Inside a robot's upper arm and forearm, the wire bundle has to be held still beside a moving joint, so that its twist goes no further. Design the clamp that holds it down.

The bundle is wrapped in soft foam and fills a space 24 mm wide and 16 mm high over a flat aluminium seat. M4 threads lie in the seat 20 mm to either side of the bundle's middle. In the upper arm, the only raised metal there is two pads, 14 mm across and 6 mm high, round those threads. The clamp stands on them, and the foam goes on down between them, 22 mm high in all. A plastic cover leaves 26 mm of height over the threads.

The wires tug with some 30 N, back and forth, at every move. They have thin insulation, so they must not meet a sharp edge. It is dry and slightly greasy inside. Two go in each arm, 400 a year.

A saddle does this: two feet, two legs and a flat top, bent from one strip of 1 mm DC01 steel. Its inside measures 24 x 16 mm, so the feet reach the metal just as the foam is squeezed to size. The grip is then set by the shape and not by how hard the screws are turned.

The strip is 10 mm wide, which fits on the 14 mm pads and spreads the grip over the foam. That alone does not keep the edges off the wires: the foam ends flush with the strip, whose edges come sharp from the laser. All edges are therefore rounded by 0.3 mm, by tumbling the blank before it is bent. Four bends with a 1 mm inside radius form it. The feet run out to 25 mm from the middle, leaving 2.75 mm of steel round each 4.5 mm hole. The screw heads stay 2.5 mm clear of the bends. At 17 mm high it fits well under the cover. It is laser-cut, tumbled, bent and zinc-plated against rust.

CAD program (FreeCAD, mm):

```python
"""Cable clamp. Saddle over the loom"""

import FreeCAD as App
import Part
from FreeCAD import Vector

CLEAR = {3: 3.4, 4: 4.5, 5: 5.5, 6: 6.6, 8: 9, 10: 11}


class Saddle:
    """Sheet clamp: its feet lie on z = 0, and the lines run along y."""

    def __init__(self, inside, height):
        self.inside = inside
        self.height = height

    @property
    def spots(self):
        return grid((-self.inside / 2 - 8, self.inside / 2 + 8), [0])

    @property
    def reach(self):
        return self.inside / 2 + 13


def grid(xs, ys):
    return [(x, y) for x in xs for y in ys]


LOOM_SADDLE = Saddle(24, 16)
CLAMP_WIDTH = 10
CLAMP_SHEET = 1
EDGE_ROUND = 0.3  # all edges, by tumbling the blank; drawn along the strip's sides, where the wires pass

spec = LOOM_SADDLE

t, half, top = CLAMP_SHEET, (spec.inside + CLAMP_SHEET) / 2, spec.height + CLAMP_SHEET / 2


def bends(shape, levels):
    """The edges along y at the given heights, without those at the strip's ends."""
    return [
        e for e in shape.Edges
        if abs(e.CenterOfMass.y) < 0.01
        and abs(e.CenterOfMass.x) < spec.reach - 0.01
        and any(abs(e.CenterOfMass.z - z) < 0.01 for z in levels)
    ]


inner, outer = half - t / 2, half + t / 2
outline = [
    (-spec.reach, 0), (-inner, 0), (-inner, top - t / 2),
    (inner, top - t / 2), (inner, 0), (spec.reach, 0),
    (spec.reach, t), (outer, t), (outer, top + t / 2),
    (-outer, top + t / 2), (-outer, t), (-spec.reach, t),
]
points = [Vector(x, -CLAMP_WIDTH / 2, z) for x, z in outline]
part = Part.Face(Part.makePolygon(points + points[:1])).extrude(Vector(0, CLAMP_WIDTH, 0))

# The sheet bends at a radius of 1.5 t along its middle
part = part.makeFillet(1.5 * t + t / 2, bends(part, (0, top + t / 2)))
part = part.makeFillet(1.5 * t - t / 2, bends(part, (t, top - t / 2)))

for x, y in spec.spots:
    part = part.cut(Part.makeCylinder(CLEAR[4] / 2, t + 2, Vector(x, y, -1)))

sides = [e for e in part.Edges if abs(e.CenterOfMass.y) > CLAMP_WIDTH / 2 - 0.01]
part = part.makeFillet(EDGE_ROUND, sides)

result = part
Part.show(result)
```
